Delimbing knives on a harvester head hang from horns that stick out of its frame. When a knife meets a thick limb, it pushes its horns along the stem with up to 37 kN. This part braces a pair of horns against that push. A head has four, so 240 a year.

Coordinates: x from the head's middle (left side), z up from the stem's contact line.
- The horns are two parallel plates, 110 mm apart.
- The frame's belly plate ends at x = -140, z 8 to 20.
- The knife's pin is at (-270, -45), and the knife swings between the same two plates.
- Shut, the knife reaches up to (-210, -14), (-185, -24) and (-140, -13).
- Open, its tail, 29 mm in radius, comes to (-211, 36), and the flank below the tail runs straight from (-184, 24) to (-226, -67).
- The knife's cylinder, 60 mm in diameter, passes over the belly plate's edge. At its lowest, its axis runs through (-140, 53) and slopes down at 13° toward the tail.
- Bark and ice collect here.

The push runs along the stem, so the brace should be stiff in that direction: a flat plate that spans the 110 mm between the horns and starts at the belly plate's edge. With the horns as flanges it makes an H-section.

It is 10 mm S355, laser-cut to 58 × 109 mm and welded along its edges. The pin lies 141 mm from the belly plate's edge. If the web took the whole push alone, its root would see 37,000 × 141 / (10 × 109² / 6) = 263 MPa, under the steel's 355.

The web is 1 mm narrower than the gap between the horns. At the full 110 mm, a small error in cutting or tacking would keep it out. The welds fill the 0.5 mm that is left on each side.

The knife sets the length. Sloping down at 27° toward the pin, a 58 mm web ends about 3.5 mm short of the shut knife. The open knife's tail stays 17 mm away, but its flank comes within about 2.5 mm of the web's upper corner, and that is the tightest place. The cylinder passes 3 mm above the web's root, so the weld there must be flush on top. A plain rectangle fits both bays and both sides, so one cutting program serves all four.

CAD program (build123d, mm):

```python
"""Horn web, drawn flat.

The origin is the lower edge of its root, which lies at x = -140, z = 9 on the head.
Here x runs down the slope toward the pin, y along the stem from the middle between the horns, and z up through the plate.
"""

import math
from build123d import *

WALL_T = 10
BAY = 110
WEB_PLAY = 0.5  # each side, so that the web goes in between the horns; the welds fill it
HORN_WEB = (27, 58)


def rounded_path(corners, closed=False):
    """Lines and arcs along corners (x, y) or (x, y, radius)."""
    points, stops = [Vector(c[0], c[1]) for c in corners], []
    for k, (corner, p) in enumerate(zip(corners, points)):
        if len(corner) < 3 or not corner[2] or not closed and k in (0, len(points) - 1):
            stops.append((p, None, p))
            continue
        back, on = (points[k - 1] - p).normalized(), (points[(k + 1) % len(points)] - p).normalized()
        half = math.radians(back.get_angle(on)) / 2
        reach = corner[2] / math.tan(half)
        stops.append((p + back * reach, p + (back + on).normalized() * corner[2] * (1 / math.sin(half) - 1), p + on * reach))
    edges = []
    for (start, middle, end), after in zip(stops, stops[1:] + [stops[0] if closed else None]):
        if middle is not None:
            edges.append(Edge.make_three_point_arc(start, middle, end))
        if after and (after[0] - end).length > 1e-6:
            edges.append(Edge.make_line(end, after[0]))
    return edges


def upright(edges):
    face = Face(Wire(edges))
    return face if face.normal_at().Z > 0 else -face


def outline(corners):
    """A polygon with rounded corners."""
    return upright(rounded_path(corners, closed=True))


def window(x0, x1, y0, y1, r=0):
    return outline([(x0, y0, r), (x1, y0, r), (x1, y1, r), (x0, y1, r)])


length = HORN_WEB[1]

with BuildPart() as web:
    with BuildSketch():
        add(window(0, length, WEB_PLAY - BAY / 2, BAY / 2 - WEB_PLAY))
    extrude(amount=WALL_T)

result = web.part
```
